- We need 300,000 a year of a seal that keeps dust and splashes (IP54) out of a plug's cable entry, outdoors, from -25 to +40 °C.
- Cable: round, 6 to 14 mm, pushed through from behind by hand. The installer carries a knife. Sealing must not depend on how far the gland nut is turned.
- Datum: the rear face of the collet in front. The collet's bore is 22.6 mm, clear for 17 mm forwards.
- Behind it is a PA6 thrust ring, 26.8 mm outside with a 17.6 mm hole, its front face 2 mm behind the datum. Eight posts, between radii 11.1 and 12.7 mm and 2 mm apart, reach from it to the collet.
- The posts pass about 500 N of nut thrust. The seal must carry none of it.
- All this slides 12 mm along a neck whose bore tapers from 27.7 to 27.4 mm.

Two leaks have to be closed, along the cable and along the neck, without loading the rubber. A soft TPE, 40 Shore A, is moulded over the thrust ring. It bonds to PA6, so no joint is left between them to leak, and the two are fitted as one piece.

- **Lip:** a cone 1 mm thick, 1.2 mm at its two straight lands, narrows forwards to a 5 mm bore. A 6 mm cable stretches it by 20%, so it seals whatever the nut does. A 10 mm cable already doubles it. For thicker cable the installer cuts it back to a step of 8.5 mm, which 14 mm cable stretches by 65%. The price is a knife cut above 10 mm.
- **Rim:** 28.4 mm across, it is squeezed by 0.7 to 1 mm on diameter along the whole travel.
- **Plug:** a 23 mm collar presses into the collet's 22.6 mm bore and holds the two together.
- **Thrust:** the rubber flows between the posts but its shoulder stops 0.2 mm short of the collet, so the posts touch first.

The model, in build123d:

```python
"""Cable seal. Its rim seals in the neck; its conical lip is stretched by the cable, however far the nut is turned."""

from math import radians, tan
from build123d import *

DRAFT = 0.6
SLOPE = tan(radians(DRAFT))
PLAY = 0.2
NECK_BORE_R = 13.6
LUG_R = 30.5
ENTRY_R = 8.3
CABLE_R, RING_R, RING_L = 7.2, NECK_BORE_R - PLAY, 3
FINGERS, FINGER_R, FINGER_T = 8, 12.5, 1.4
JAW_X = 19.5
THRUST_T, POST_L, POST_R, POST_GAP = 1.5, 2, 12.7, 2  # the posts carry the thrust past the rubber
SEAL_FLANGE_R, SEAL_OVERSIZE, LIP_T = 14.2, 0.2, 1.2  # 40 Shore A
LIP = [(0, CABLE_R + 0.2), (5, 4.25), (6.5, 4.25), (9.5, 2.5), (10.5, 2.5)]  # cut at its step for cable over 10
COLLET_BORE_R = FINGER_R - FINGER_T + JAW_X * SLOPE
BELOW = Plane((0, 0, 0), x_dir=(1, 0, 0), z_dir=(0, 1, 0))  # side view with the radius downward


def outline(*corners):
    """A polygon; a third number rounds that corner."""
    with BuildSketch() as sketch:
        Polygon(*[corner[:2] for corner in corners], align=None)
        for x, y, *radius in corners:
            if radius:
                fillet(sketch.vertices().sort_by_distance((x, y, 0))[0], *radius)
    return sketch.sketch


def turned(*corners):
    """The outline (x, radius) revolved about X."""
    with BuildPart() as part:
        with BuildSketch(BELOW):
            add(outline(*corners))
        revolve(axis=Axis.X)
    return part.part


def prism(plane, depth, *corners, both=True):
    with BuildPart() as part:
        with BuildSketch(plane):
            add(outline(*corners))
        extrude(amount=depth, dir=plane.z_dir, both=both)
    return part.part


def wedge(x0, w0, x1, w1, *radius):
    """A bar that rises from the axis, w0 wide at x0, where it may be rounded, and w1 wide at x1."""
    return prism(Plane.XY, LUG_R, (x0, -w0 / 2, *radius), (x1, -w1 / 2), (x1, w1 / 2), (x0, w0 / 2, *radius), both=False)


def around(count, start=0):
    return [Rot(start + 360 * i / count, 0, 0) for i in range(count)]


def make_thrust_ring():
    back, post_bore = -POST_L - THRUST_T, FINGER_R - FINGER_T
    with BuildPart() as ring:
        add(turned((-POST_L, post_bore), (-POST_L, POST_R), (0, POST_R), (0, post_bore)))
        with Locations(around(FINGERS, 180 / FINGERS)):
            add(wedge(-POST_L, POST_GAP, 0, POST_GAP + 0.1), mode=Mode.SUBTRACT)
        add(turned((back, ENTRY_R + 0.5), (back, RING_R), (-POST_L, RING_R - 0.05), (-POST_L, ENTRY_R + 0.5)))
    return ring.part


plug_r = COLLET_BORE_R + SEAL_OVERSIZE
with BuildPart() as seal:
    add(turned((-POST_L, CABLE_R + 0.3), (-POST_L, SEAL_FLANGE_R), (-1, SEAL_FLANGE_R), (-PLAY, RING_R), (-PLAY, plug_r),
               (RING_L - 1, plug_r), (RING_L, plug_r - 0.5), (RING_L, plug_r - 1.5), (0, plug_r - 1.7, 0.4),
               *[(x, r + LIP_T) for x, r in LIP], *reversed(LIP)))
    add(make_thrust_ring(), mode=Mode.SUBTRACT)

result = seal.part
```
